Two of these work as a facing pair and bridge the upper and lower fixed contacts of one switch pole. Each carries 125 A, at no more than 3.5 A/mm².

Distances count from the rotor axis, which crosses the blade at mid-length, and from the pair's middle plane.
- Fixed contacts: 3 mm thick, touched at 23 mm up and down. Their entry edges are 1.5 mm thick and slope at 5°. The open pair must neither shut below that edge nor stand wider than the full contact.
- Rotor: an opening 20.3 mm wide, with a rib 3.2 mm long and 0.9 mm high on each side at the axis. The blade's inner face lies 1.3 mm from the middle plane there.
- Springs: 8.5 mm across, at 6.5 mm up and down, pushing the blade inward with 56 N each from seats 11.9 mm out.
- Housing: clears 29.5 mm radius and 5.7 mm either side of the middle plane.

Contacts are greased and should wipe. 180,000 a year.

At 180,000 a year every feature should come out of one progressive die. The blade is copper ETP, 20 × 2 mm, left bare. At the rib notches 18 × 2 = 36 mm² remains, which gives 3.5 A/mm².

The inner faces are only 2.6 mm apart at the axis, less than the fixed contact's 3 mm. Both ends therefore step outward by 1.1 mm, and an embossed pip 0.9 mm high comes back to touch. Contact happens at a known place, and the rest of the blade stays clear.

The spring seats are half-sheared 0.8 mm deep, so their backs stand out toward the other blade. With the switch closed they are 1.0 mm apart. When the contacts leave, they meet and stop the pips at 2.0 mm, between the 1.5 mm edge and the 3 mm contact.

The notches are 4 mm long, slack on the ribs, so the opening's walls drive the blade. Corners of 4 mm radius keep the sweep to 28.7 mm.

The part in build123d (millimetres):

```python
"""Contact blade. The contact pips look toward +z.

The rotor axis is the z axis, and the blade's length runs along y. z = 0 is the outer face at mid-length;
the pair's middle plane lies at z = 3.3.
"""

from math import cos, radians, sin
from build123d import *

TERMINAL_T = 3
BLADE_T, BLADE_W, BLADE_TIP, BLADE_CORNER, BLADE_BEND_R = 2, 20, 28, 4, 2
BLADE_GAP, JOGGLE_AT, JOGGLE, JOGGLE_ANGLE = 2.6, 14, 1.1, 20
PIP_AT, PIP_L, PIP_W = 23, 4, 3  # embossed contact face
PIP_H = BLADE_GAP / 2 + JOGGLE - TERMINAL_T / 2
KEY_W = 4
KEY_H = 1
KEY_R = 0.4
CUP_AT, CUP_D, CUP_H = 6.5, 8.8, 0.8  # half-sheared spring seats, whose backs meet and stop the open pair


def crank(before, rise, angle, end, t, r):
    """Legs (length, then bend) of a strip that steps sideways by two equal bends and runs on to its end."""
    a, middle = radians(abs(angle)), r + t / 2
    slope = (rise - 2 * middle * (1 - cos(a))) / sin(a)
    return [(before, angle), (slope, -angle), (end - before - 2 * middle * sin(a) - slope * cos(a), 0)]


BLADE_LEGS = crank(JOGGLE_AT, JOGGLE, -JOGGLE_ANGLE, BLADE_TIP, BLADE_T, BLADE_BEND_R)


def bent_strip(width, t, r, legs, stretch=slice(None)):
    """A strip that starts along +y on z = 0; stretch picks some of its flats and bends."""
    at, way, path = Vector(0, t / 2), Vector(1, 0), []
    with BuildLine():
        for length, angle in legs:
            path.append(Line(at, at + way * length))
            if angle:
                path.append(JernArc(path[-1] @ 1, way, r + t / 2, angle))
            at, way = path[-1] @ 1, path[-1] % 1
    middle = Plane.YZ * Wire([line.edge() for line in path[stretch]])
    with BuildPart() as strip:
        with BuildSketch(Plane(middle @ 0, x_dir=(1, 0, 0), z_dir=middle % 0)):
            Rectangle(width, t)
        sweep(path=middle)
    return strip.part


with BuildPart() as blade:
    add(bent_strip(BLADE_W, BLADE_T, BLADE_BEND_R, BLADE_LEGS))
    fillet(blade.edges().filter_by(Axis.Z).group_by(Axis.Y)[-1], BLADE_CORNER)
    for face, mode in ((BLADE_T, Mode.ADD), (0, Mode.SUBTRACT)):
        with BuildSketch(Plane.XY.offset(face - JOGGLE)), Locations((0, PIP_AT)):
            SlotOverall(PIP_L + 2 * PIP_H, PIP_W + 2 * PIP_H, rotation=90)
        extrude(amount=PIP_H, taper=45, mode=mode)
        with BuildSketch(Plane.XY.offset(face)), Locations((0, CUP_AT)):
            Circle(CUP_D / 2)
        extrude(amount=CUP_H, mode=mode)
    mirror(about=Plane.XZ)
    with BuildSketch(), GridLocations(BLADE_W, 0, 2, 1):
        RectangleRounded(2 * KEY_H, KEY_W, KEY_R)
    extrude(amount=BLADE_T, mode=Mode.SUBTRACT)

result = blade.part
```
